A rod antenna stands on the thin deck of a survey boat. People catch it when they carry the boat: allow 20 N at its tip, 270 mm up. This part lies under the deck, gives the antenna socket's nut a square seat and spreads that knock.

Datum: the antenna's axis at the deck.

- Deck: formed ASA, about 4 mm thick and gently curved. Seen square to the antenna, its underside rises at roughly 10° toward the stern and the boat's middle.
- The deck folds down about 25 mm ahead of the axis; nothing may reach that fold.
- Socket: threaded tail of 15.9 mm diameter. It reaches 20 mm down from the top of a 5 mm wedge that sits on the deck, and its nut is 4 mm high and 19 mm across flats.
- Fitted from inside before the deck is closed; 25 a year, up to 42 °C in the sun.

The upper face must follow a curved deck while the lower one stays flat for the nut. Printing gives both without a tool; I use ASA, solid, built up from the flat face and bonded to the deck.

The knock's moment is 20 × 0.27 = 5.4 N m, which would dent the deck round a bare 19 mm nut. A disc 60 mm in diameter spreads it. Centred on the antenna, it would reach 30 mm ahead and foul the fold, so its centre lies 31 mm away, up the slope. A neck 24 mm wide joins it to the seat round the 16.1 mm hole.

At the hole the pad is about 5 mm thick. With 5 mm of wedge, 4 mm of deck and 4 mm of nut, that uses 18 of the tail's 20 mm. Toward the far side the pad grows thicker as the deck rises away, which also makes it stiffest where it spreads the load.

The model, in FreeCAD:

```python
"""Rod pad, in mm.

The origin is on the antenna's axis in the pad's flat lower face, about 9 below the deck's outer face.
z runs up the antenna, and x down the deck's slope, forward and outboard.
The boat's own tables and surfaces have x to port, y aft and z up.
"""

import math
import FreeCAD as App
import Part
from FreeCAD import Vector

LENGTH = 1000
WALL = 4  # mean wall of deck and lids
END = LENGTH / 2
KEEL = 50
GUNWALE = KEEL + 123
STATIONS = (-END, -250, 0, 250, END)
HALF_BEAM = (445, 487, 507, 508, 483)
CROWN = (258, 313, 335, 313, 258)
CAMBER = {0: 1, 0.35: 0.93, 0.6: 0.76, 0.8: 0.49, 1: 0}  # share of the half beam: share of the crown's rise
BEDDING = 0.04
ANTENNA_X = 209
ANTENNA_Y = -247
ANTENNA_LEAN = 3
ROD_WEDGE = (23, 16.1, 5)
ROD_PAD_AT, ROD_PAD_D = (-30, 9), 60  # spreads a knock on the rod antenna


def tan(degrees):
    return math.tan(math.radians(degrees))


def steps(first, last, count):
    return [first + (last - first) * k / count for k in range(count + 1)]


def batten(table, both_sides=False):
    """The fair curve through a table of offsets."""
    table = dict(table)
    xs, ys = zip(*sorted({**{-k: v for k, v in table.items() if both_sides}, **table}.items()))
    gaps, bend = [b - a for a, b in zip(xs, xs[1:])], [0.0] * len(xs)
    for _ in range(40):
        for i, (a, b) in enumerate(zip(gaps, gaps[1:]), 1):
            kink = (ys[i + 1] - ys[i]) / b - (ys[i] - ys[i - 1]) / a
            bend[i] = (6 * kink - a * bend[i - 1] - b * bend[i + 1]) / (2 * (a + b))
        bend[0], bend[-1] = bend[1], bend[-2]

    def curve(x):
        i = sum(x >= knot for knot in xs[1:-1])
        b = (x - xs[i]) / gaps[i]
        a = 1 - b
        return a * ys[i] + b * ys[i + 1] + ((a ** 3 - a) * bend[i] + (b ** 3 - b) * bend[i + 1]) * gaps[i] ** 2 / 6
    return curve


half_beam, crown_z = (batten(zip(STATIONS, row)) for row in (HALF_BEAM, CROWN))
camber = batten(CAMBER, both_sides=True)


def crown(x, y):
    return Vector(x, y, GUNWALE + (crown_z(y) - GUNWALE) * camber(x / half_beam(y)))


def tangents(x, y, step=1e-3):
    scale = 1 / (2 * step)
    return (crown(x + step, y) - crown(x - step, y)) * scale, (crown(x, y + step) - crown(x, y - step)) * scale


def normal(x, y):
    a, b = tangents(x, y)
    return a.cross(b).normalize()


def under(x, y, depth):
    return crown(x, y) - normal(x, y) * depth


def crown_skin(depth):
    points = [[under(u * half_beam(y), y, depth) for u in steps(-1.08, 1.08, 28)] for y in steps(-END - 30, END + 30, 14)]
    surface = Part.BSplineSurface()
    surface.interpolate(points)
    return surface.toShape()


def plane(origin, x_dir, z_dir):
    return App.Placement(origin, App.Rotation(x_dir, z_dir.cross(x_dir), z_dir, "ZXY"))


def seated(x, y, hole, outer):
    """The height, along the deck's normal, where a flat ring comes to rest inside the deck."""
    out = normal(x, y)
    tangent_plane = plane(crown(x, y), Vector(1, 0, 0) - out * out.x, out)
    heights = []
    for d in (hole, outer):
        for angle in range(0, 360, 45):
            turn = math.radians(angle)
            spot = tangent_plane.multVec(Vector(d / 2 * math.cos(turn), d / 2 * math.sin(turn), 0))
            u, v = x, y
            for _ in range(5):
                (a, b), miss = tangents(u, v), spot - under(u, v, WALL)
                area = a.cross(b).dot(out)
                u, v = u + miss.cross(b).dot(out) / area, v + a.cross(miss).dot(out) / area
            heights.append((under(u, v, WALL) - spot).dot(out))
    return min(heights) - BEDDING


def wedge_seat(x, y, lean, wedge):
    """The flat face of the inner wedge that squares the deck to a mast or antenna."""
    axis, out = Vector(tan(lean), 0, 1).normalize(), normal(x, y)
    below = seated(x, y, wedge[1], wedge[0]) / axis.dot(out)
    return plane(crown(x, y) + axis * (below - wedge[2]), out - axis * axis.dot(out), axis)


ROD_IN = wedge_seat(ANTENNA_X, ANTENNA_Y, ANTENNA_LEAN, ROD_WEDGE)

under_deck = crown_skin(WALL + BEDDING).extrude(Vector(0, 0, -END))
under_deck = under_deck.transformed(ROD_IN.inverse().toMatrix())

# a disc with a rounded tongue that reaches around the antenna
disc_r, tongue_r = ROD_PAD_D / 2, (ROD_WEDGE[0] + 1) / 2
centre = Vector(ROD_PAD_AT[0], ROD_PAD_AT[1], 0)
along = Vector(centre).normalize()
side = Vector(-along.y, along.x, 0) * tongue_r
neck = centre - along * math.sqrt(disc_r ** 2 - tongue_r ** 2)
outline = Part.Wire([
    Part.Arc(neck + side, centre + along * disc_r, neck - side).toShape(),
    Part.LineSegment(neck - side, side * -1).toShape(),
    Part.Arc(side * -1, along * -tongue_r, side).toShape(),
    Part.LineSegment(side, neck + side).toShape(),
])
pad = Part.Face(outline).extrude(Vector(0, 0, ROD_PAD_D / 2))
pad = pad.cut(Part.makeCylinder(ROD_WEDGE[1] / 2, ROD_PAD_D / 2))
pad = pad.common(under_deck)

result = pad
Part.show(result)
```
